On a worn lifting frame, two buffers stop the legs from tilting inward at the hips. Design the part that holds both. Measure x forward from the front face of the frame's back plate, y from the centreline and z up from the plate's lower edge, in mm. A beam behind the plate has M6 threads at y ±13, z 12 and 37. The buffers are 25 across and 40 long and hang straight down from an M6 stud 8 long; their tops sit at x 14, y ±36, z 52. Either one is pushed up with 1,000 N, one at a time. The levers that push them reach in to y ±23. Screw heads 7.6 across and 2.2 high stand on the plate at y ±36, z 59, and another plate crosses in front above z 62. We need five a year.

The buffers hang in front of the plate and to either side of the screws, so the part becomes a T with a roof that reaches forward. It is milled from 7075 from both sides, with the roof's threads tapped in a jig.

The stem is 40 mm wide, which leaves 3 mm to each lever, and 10 mm thick. Four M6 screws pass through it into the beam.

The roof is 9 mm thick, enough for the whole 8 mm stud. A buffer pushes 16 mm outside the stem's edge: 1,000 N × 16 mm = 16 N m on a section of 26.5 × 9 mm, or about 45 MPa, which is low for this alloy. The roof's top lies at z 61, just under the crossing plate. Its rear is cut back 3 mm on both sides to clear the screw heads. The corners under the roof at the stem's sides have a 3.2 mm radius, which suits a cutter and spares the corner a notch. The corner along the stem's front stays sharp, as the cutter's end leaves it. Under one buffer's push the stem sees 2.5 MPa of pull, 13.5 MPa from bending backward (9 N m) and 13.5 MPa from bending sideways (36 N m), so about 30 MPa there, which is low enough to bear the notch.

The part in CadQuery (millimetres):

```python
"""Roll bridge. Bolted through the back plate to the beam; both hip roll buffers hang from its roof. x = 0 is the back plate's rear face, 3 mm behind the front face that the brief measures from"""

import cadquery as cq

ROLL_Y, ROLL_Z = 110, 905  # hip roll axis
CROSS_X = -153
ROLL_BUFFER, ROLL_LEVER, ROLL_TOE = (25, 40), 74, -8
BRIDGE_STEM, BRIDGE_ROOF = 10, 9
PACK_AT = (-170, 0, 885)
BACK_PLATE = 3
BRIDGE_BOLTS = [(s * 13, z) for z in (12, 37) for s in (-1, 1)]
CLEAR = {3: 3.4, 4: 4.5, 5: 5.5, 6: 6.6, 8: 9}

BRIDGE_Z = ROLL_Z - PACK_AT[2] + ROLL_TOE + ROLL_BUFFER[1]
ROLL_BUFFERS = [(CROSS_X - PACK_AT[0], s * (ROLL_Y - ROLL_LEVER)) for s in (-1, 1)]

stem, (front, wide), top = 20, (v + ROLL_BUFFER[0] / 2 for v in ROLL_BUFFERS[1]), BRIDGE_Z + BRIDGE_ROOF

back = cq.Workplane("YZ", origin=(BACK_PLATE, 0, 0))
tee = (
    back.polyline([(-stem, 4), (stem, 4), (stem, BRIDGE_Z), (wide, BRIDGE_Z), (wide, top), (-wide, top), (-wide, BRIDGE_Z), (-stem, BRIDGE_Z)])
    .close()
    .extrude(BRIDGE_STEM)
    .edges("|X and <Z")
    .fillet(3)
    .edges("|X")
    .edges(cq.selectors.BoxSelector((0, -stem - 1, BRIDGE_Z - 1), (front, stem + 1, BRIDGE_Z + 1)))
    .fillet(3.2)
)
roof = back.center(0, BRIDGE_Z + BRIDGE_ROOF / 2).rect(2 * wide, BRIDGE_ROOF).extrude(front - BACK_PLATE)

# clears the screw heads on the plate
reliefs = back.pushPoints([(s * wide, BRIDGE_Z + BRIDGE_ROOF / 2) for s in (-1, 1)]).rect(40, BRIDGE_ROOF).extrude(3)

bridge = (
    tee.union(roof)
    .cut(reliefs)
    .copyWorkplane(cq.Workplane("YZ", origin=(BACK_PLATE + BRIDGE_STEM, 0, 0)))
    .pushPoints(BRIDGE_BOLTS)
    .hole(CLEAR[6], BRIDGE_STEM)
    .copyWorkplane(cq.Workplane("XY", origin=(0, 0, top)))
    .pushPoints(ROLL_BUFFERS)
    .hole(6, BRIDGE_ROOF)
)

result = bridge
```
